The front left arm of a folding drone is a channel, open below, with a round motor cup at its end. This part closes it, holds a lamp and reaches the ground.

Positions in mm from the hinge axis, x outward, y left, z from the arm's lower face:
- Channel 9.6 wide, centred at y -6, its walls 1 to 2 thick; cup 21 across at (96.7, -10.8).
- Ribs cross the channel near the hinge, the last ending at x 12.2.
- Screw bosses for 1.7 mm screws at x 41 and 75, y -6.
- Ground at z -25.2, to be met under the cup.
- Within 20 of the axis, nothing may hang below z 0: the body is there.
- Lamp board 6 × 8 × 0.8, its centre 5.4 outward of the cup's, underside at z -0.7. Its lens fills 60° of the cup's outer end, 3.1 high.
- Assemblers must be able to tell by touch that this motor takes blade type A, marked by one dot.
- Load: a 240 g craft falling 0.5 m may land here first.
- Quantity: 100,000 a year.

Closing the channel takes a shallow tray, 4.1 mm deep with 1 mm walls, that widens into a bowl under the motor. Toward the hinge it ends in a ramp that starts 21.5 mm out, clear of the body. From there a flat tongue runs on inside the arm and closes the channel without hanging down.

The leg is part of the cover, so it has no joint of its own to break on landing. It tapers from 8.4 × 7 mm to 5.8 × 4.6, with 1 mm walls and a 2 mm sole. It is hollow from above, which saves grams and lets the core draw out.

Two cross ribs fit between the arm's walls and line the cover up before the two screws go in. Their heads are sunk, with 1.1 mm of plastic under them. Two ledges carry the lamp board, and the bowl is open over 60° for the lens. One raised pip under the bowl marks the blade. It is moulded in ABS, with a straight pull.

The model, in CadQuery:

```python
"""Front left arm cover; z = 0 is 8.1 above the arm's lower face."""

import math
import cadquery as cq

THIN = 1.0  # walls
RIB = 1.0
DRAFT = 1.0
CLEAR_D = 2.0
HEAD_ROOM_D = 3.8
WEB = 1.1  # under a screw's head
PIP_D, PIP_H = 1.3, 0.3
LOW_SEAM = 33.5
ROOT_H = 8.1
HINGE_PLAY = 0.2
POST_D = 6.2
BEAM_Y, BEAM_W, ARM_DEPTH = 6.0, 9.6, 12.2
CUP_X = 96.7
CUP_Y = 10.8
CUP_D = 21.0
BEAM_ROWS = [(6, 0), (81, 0), (85, 0.6), (88, 2.4), (94, 5.5)]  # x, flare toward the cup
COVER_SCREWS, COVER_RIBS = (41, 75), (57, 66)
FRONT_RAMP = (21.5, 28.5)
LEG_X, LEG_Y = 95.0, 8.6
ROOT_CHANNEL = 5.6
HEEL_RIBS = (4.2, 7.7, 11.2)
LAMP_BOARD = (6.0, 8.0, 0.8)
LAMP_Z = -8.0
LAMP_X = 5.4
LAMP_ARC = 60


def oblong(w, h, r, x=0.0, y=0.0):
    return [(x - w / 2, y - h / 2, r), (x + w / 2, y - h / 2, r), (x + w / 2, y + h / 2, r), (x - w / 2, y + h / 2, r)]


def outline(corners, inset=0.0):
    """A closed wire through anticlockwise convex corners (x, y, radius), moved inward by inset."""
    points, count = [cq.Vector(x, y, 0) for x, y, _ in corners], len(corners)
    ways = [(points[(k + 1) % count] - points[k]).normalized() for k in range(count)]
    turns = [math.atan2(ways[k - 1].cross(ways[k]).z, ways[k - 1].dot(ways[k])) for k in range(count)]
    inward = [cq.Vector(-w.y, w.x, 0) for w in ways]
    points = [p + (inward[k - 1] + inward[k]) * (inset / (1 + math.cos(turns[k]))) for k, p in enumerate(points)]
    reach = [max(r - inset, 0.3) * math.tan(t / 2) if r else 0 for (_, _, r), t in zip(corners, turns)]
    edges = []
    for k, p in enumerate(points):
        after = (k + 1) % count
        if reach[k]:
            edges.append(cq.Edge.makeTangentArc(p - ways[k - 1] * reach[k], ways[k - 1], p + ways[k] * reach[k]))
        edges.append(cq.Edge.makeLine(p + ways[k] * reach[k], points[after] - ways[k] * reach[after]))
    return cq.Wire.assembleEdges(edges)


def stack(levels, on="XY"):
    """A ruled solid through levels (height above the plane, corners, inset)."""
    wires = [outline(corners, inset).moved(cq.Workplane(on).workplane(offset=z).plane.location) for z, corners, inset in levels]
    return cq.Solid.makeLoft(wires, True)


def prism(corners, z0, z1, draft):
    """From z0 to z1, narrowing by the draft."""
    return stack([(z0, corners, 0), (z1, corners, abs(z1 - z0) * math.tan(math.radians(draft)))])


def peg(x, y, z0, z1, d, draft=0.0):
    """Round, d across at z0, narrowing toward z1 by the draft."""
    high = abs(z1 - z0)
    base, way = cq.Vector(x, y, z0), cq.Vector(0, 0, math.copysign(1, z1 - z0))
    if draft:
        return cq.Solid.makeCone(d / 2, d / 2 - high * math.tan(math.radians(draft)), high, base, way)
    return cq.Solid.makeCylinder(d / 2, high, base, way)


def polar(r, angle):
    return r * math.cos(math.radians(angle)), r * math.sin(math.radians(angle))


def beam_section(flare):
    left, right = BEAM_Y - BEAM_W / 2, BEAM_Y + BEAM_W / 2 + flare
    return [(left + 0.5, -ARM_DEPTH, 1.4), (right - 0.5, -ARM_DEPTH, 1.4), (right + 0.3, -ROOT_H + 2, 0), (left - 0.3, -ROOT_H + 2, 0)]


def cover_form(ramp, inset=0.0):
    slope = cq.Plane(origin=(ramp[0], 0, -ROOT_H), xDir=(0, 1, 0), normal=(ROOT_H - ARM_DEPTH, 0, ramp[0] - ramp[1]))
    below_ramp = cq.Workplane(slope).workplane(offset=-inset).rect(400, 400).extrude(200)
    tray = cq.Workplane(obj=stack([(x, beam_section(flare), inset) for x, flare in BEAM_ROWS], "YZ")).cut(below_ramp)
    r, bottom = CUP_D / 2 - inset, -ARM_DEPTH + inset
    bowl = (
        cq.Workplane("XZ", origin=(CUP_X, CUP_Y, 0))
        .polyline([(0, bottom), (r - 0.9, bottom), (r - 0.4, bottom + 0.3), (r - 0.15, bottom + 0.9), (r, -ROOT_H), (r, -ROOT_H + 1), (0, -ROOT_H + 1)])
        .close()
        .revolve(360, (0, 0, 0), (0, 1, 0))
    )
    return tray, bowl


# drawn at +y; the front left cover is its mirror image
sole = -(LOW_SEAM - HINGE_PLAY)
root, tip = oblong(8.4, 7, 2.4, LEG_X, LEG_Y), oblong(5.8, 4.6, 1.8, LEG_X, LEG_Y)
inside, tongue = BEAM_W - 2 * THIN - 0.3, ROOT_CHANNEL - 0.3

tray, bowl = cover_form(FRONT_RAMP)
tray_room, bowl_room = cover_form(FRONT_RAMP, THIN)
cover = (
    tray.union(bowl)
    .cut(cq.Workplane("XY", origin=(0, 0, -ROOT_H)).rect(400, 400).extrude(200))
    .union(stack([(sole, tip, 0.8), (sole + 0.9, tip, 0), (-ARM_DEPTH + 0.2, root, 0)]))
    .cut(tray_room)
    .cut(bowl_room)
    .cut(stack([(sole + 2, tip, THIN), (-ARM_DEPTH + THIN + 0.1, root, THIN)]))
    .union(peg(CUP_X + 6.5, CUP_Y, -ARM_DEPTH + 0.7, -ARM_DEPTH - PIP_H, PIP_D + 0.3, 10))
)

# the tongue that closes the beam behind the ramp, screw bosses, locating ribs and the lamp's ledges
heel = HEEL_RIBS[-1] + 1.6
cover = cover.union(
    cq.Workplane("XY", origin=(heel, BEAM_Y, -ROOT_H)).box(FRONT_RAMP[0] + 1.6 - heel, tongue, RIB, centered=(False, True, False))
)
for x in COVER_SCREWS:
    cover = cover.union(peg(x, BEAM_Y, -ROOT_H, -ARM_DEPTH + 0.5, POST_D - 0.6, -DRAFT))
for x in COVER_RIBS:
    cover = cover.union(prism(oblong(RIB, BEAM_W - 1.7, 0, x, BEAM_Y), -ROOT_H, -ARM_DEPTH + 0.8, -DRAFT))
    cover = cover.union(cq.Workplane("XY", origin=(x, BEAM_Y, -ROOT_H)).box(RIB, inside, 0.8, centered=(True, True, False)))
for s in (1, -1):
    ledge = oblong(LAMP_BOARD[0] - 1.5, RIB, 0.3, CUP_X + LAMP_X, CUP_Y + s * 3.9)
    cover = cover.union(prism(ledge, -ARM_DEPTH + 0.5, LAMP_Z - LAMP_BOARD[2], DRAFT))

for x in COVER_SCREWS:
    cover = cover.cut(peg(x, BEAM_Y, -ROOT_H - WEB, -ARM_DEPTH - 1, HEAD_ROOM_D - 0.2, -DRAFT))
    cover = cover.cut(peg(x, BEAM_Y, -ROOT_H - 2, -ROOT_H + 1, CLEAR_D))

lamp_window = (
    cq.Workplane("XY", origin=(CUP_X, CUP_Y, -ARM_DEPTH + THIN))
    .polyline([(0, 0), polar(16, -LAMP_ARC / 2), polar(16, LAMP_ARC / 2)])
    .close()
    .extrude(ARM_DEPTH - THIN - ROOT_H + 1)
    .cut(peg(CUP_X, CUP_Y, -20, 0, CUP_D - 2 * THIN - 1.6))
)
cover = cover.cut(lamp_window)

result = cover.mirror("XZ")
```
